We need a cover for the rear electronics bay of a washing drone, 100 a year. It keeps out spray and must let radio through, because two aerials stand under it.

Datum: the middle of the cover's front edge, in the plane of its rim; y runs rearward, z up. The rim sits on a foam gasket whose outline has corners at (±141, 0), (±136, 131) and (±95, 197) mm. Four M3 cap screws hold it down at (±48, 7) and (±60, 190), driven from above with a straight key; their heads should bear close to the rim. Under each, a solid stop 6 mm across stands level with the squeezed gasket. The aerials are 6 mm thick, stand at (±24, 151) and end 112 mm above the rim.

It works outdoors in sun, rotor wash and dirty water, and comes off for service.

Metal or carbon would screen the aerials, so the cover is plastic: ASA, which stands sun. It is large and thin, and at 100 a year one vacuum-forming tool costs far less than an injection mould.

Forming sets the shape. The wall is 2 mm, edges are rounded 5 mm outside, and every wall leans at least 4° so that the cover leaves its tool. The sheet stretches to about twice its area, so it must start about 4 mm thick for the wall to average 2 mm. A flange lies on the gasket, and inside it steep walls and flat facets rise to a peak 139 mm above the rim. The roof then passes the aerials' tips with nearly 4 mm to spare.

The screws would be out of reach under sloping walls. The flange is therefore 10.5 mm wide, and the walls stand inside the screws. The head clamps 2 mm of plastic straight onto the seat below, and a straight key reaches it. Wells in the walls would do too, but at sharp edges the sheet would thin or tear, and 5 mm at a well's open end would leave the head only 2.2 mm of flat floor round the screw's middle, where it needs 2.75 mm. The flange has one root to round. The tool stands on the cover's inside, where the root has 2.5 mm, which makes 0.5 mm outside. The flange then stays flat for 3.1 mm round the screw's middle. Its outer edge is trimmed to the gasket's outline.

The model, in build123d:

```python
"""Hood. Tall white radome over the rear bay and the radio's aerials. The brief's datum, the middle of the front edge, lies here at y = 148."""

from math import radians, tan
from typing import NamedTuple
from build123d import *

Z = Vector(0, 0, 1)
SIDES = (1, -1)
ON_BASE = (Align.CENTER, Align.CENTER, Align.MIN)
G_QUARTER = 13.157  # G1/4 to ISO 228, as on pressure washer fittings
PITCH = {2: 0.4, 3: 0.5, 4: 0.7, 5: 0.8, 6: 1, 12: 1.75, 50: 2, G_QUARTER: 1.337}
CLEAR = {2: 2.4, 3: 3.4, 4: 4.5, 5: 5.5}
SHELL = 2
REAR_FROM, REAR_HALF, TAIL = 148, 141, [(136, 279), (95, 345), (0, 345)]
HOOD_SKIRT = 14
FORM_DRAFT = 4
FORM_R = 3
FLANGE_W, ROOT_R = 10.5, 2.5  # the flange that takes the screws, and the radius on the inside where it meets the walls
HOOD_BASE = [(0, REAR_FROM), (REAR_HALF, REAR_FROM), *TAIL]
HOOD_FACETS = [((0, 148, 4), (141, 148, 4), (81, 222, 122)), ((141, 148, 4), (136, 279, 4), (81, 222, 122)), ((0, 233, 140), (81, 222, 122), (0, 300, 125)),
               ((136, 279, 4), (95, 345, 4), (48, 309, 112)), ((95, 345, 4), (0, 345, 4), (48, 309, 112))]
HOOD_FRONT_SPOTS, HOOD_REAR_SPOTS = [(side * 48, 155) for side in SIDES], [(side * 60, 338) for side in SIDES]
HOOD_SPOTS = HOOD_FRONT_SPOTS + HOOD_REAR_SPOTS


class Drilling(NamedTuple):
    """A round hole. kind: through, blind, flat (flat bottom), ream, tap (blind) or tap through."""
    at: tuple
    along: Vector
    d: float
    depth: float
    kind: str = "through"

    @property
    def core_depth(self):
        return self.depth + 2 * PITCH[self.d]


def upward(spots, z, d, depth, kind="through"):
    return [Drilling((x, y, z), Z, d, depth, kind) for x, y in spots]


def rod(at, along, d, length, mode=Mode.ADD):
    with Locations(Plane(at, z_dir=along)):
        Cylinder(d / 2, length, align=ON_BASE, mode=mode)


def drill(holes):
    for hole in holes:
        rod(hole.at, hole.along, hole.d, hole.depth, Mode.SUBTRACT)
        if hole.kind == "tap":
            rod(hole.at, hole.along, round(hole.d - PITCH[hole.d], 1), hole.core_depth, Mode.SUBTRACT)


def outline(points, radius=0, on=Plane.XY):
    """A sketch through corners (x, y) or (x, y, own radius)."""
    area = sum(a[0] * b[1] - b[0] * a[1] for a, b in zip(points, [*points[1:], points[0]]))
    with BuildSketch(on) as sketch:
        Polygon(*[p[:2] for p in points][::1 if area > 0 else -1], align=None)
        for x, y, *own in points:
            if r := own[0] if own else radius:
                fillet(sketch.vertices().sort_by_distance((x, y, 0))[0], r)
    return sketch.sketch


def level(z):
    return Plane.XY.offset(z)


def whole(half):
    """The outline whose half at x >= 0 is given; a point on the middle of a straight edge is dropped."""
    kept = [p for p, near in zip(half, [half[1], *half[:-1]]) if p[0] or p[1] != near[1]]
    return kept + [(-p[0], *p[1:]) for p in reversed(kept) if p[0]]


def inset(points, by):
    """An anticlockwise outline with each edge moved inward."""
    moved = []
    for a, b, c in zip([points[-1], *points], points, [*points[1:], points[0]]):
        first, second = (Z.cross(Vector(q) - Vector(p)).normalized() for p, q in ((a, b), (b, c)))
        corner = Vector(b) + (first + second) * (by / (1 + first.dot(second)))
        moved.append((corner.X, corner.Y))
    return moved


def hood_body(wall):
    """The room under the hood, grown by so much; it runs on below the rim."""
    with BuildPart() as part:
        extrude(outline(inset(whole(HOOD_BASE), FLANGE_W + SHELL + FORM_R - HOOD_SKIRT * tan(radians(FORM_DRAFT))), on=level(-HOOD_SKIRT)), 170, taper=FORM_DRAFT)
        for corners in HOOD_FACETS:
            a, b, c = map(Vector, corners)
            out = (b - a).cross(c - a).normalized()
            for side in SIDES if abs(out.X) > 0.01 else (1,):
                facet = Plane((side * a.X, a.Y, a.Z), z_dir=(side * out.X, out.Y, out.Z))
                split(bisect_by=facet.offset(-SHELL - FORM_R), keep=Keep.BOTTOM)
        offset(amount=FORM_R + wall)
    return part.part


HOOD_HOLES = upward(HOOD_SPOTS, 0, CLEAR[3], SHELL)

with BuildPart() as part:
    add(hood_body(SHELL))
    split(bisect_by=Plane.XY)
    extrude(outline(whole(HOOD_BASE), FORM_R + SHELL), SHELL)
    fillet(part.faces().filter_by(Axis.Z).sort_by(Axis.Z)[-1].inner_wires()[0].edges(), ROOT_R - SHELL)  # the flange's top
    add(hood_body(0), mode=Mode.SUBTRACT)
    fillet(part.faces().filter_by(Axis.Z).sort_by(Axis.Z)[0].inner_wires()[0].edges(), ROOT_R)  # and its underside
    drill(HOOD_HOLES)

result = part.part
```
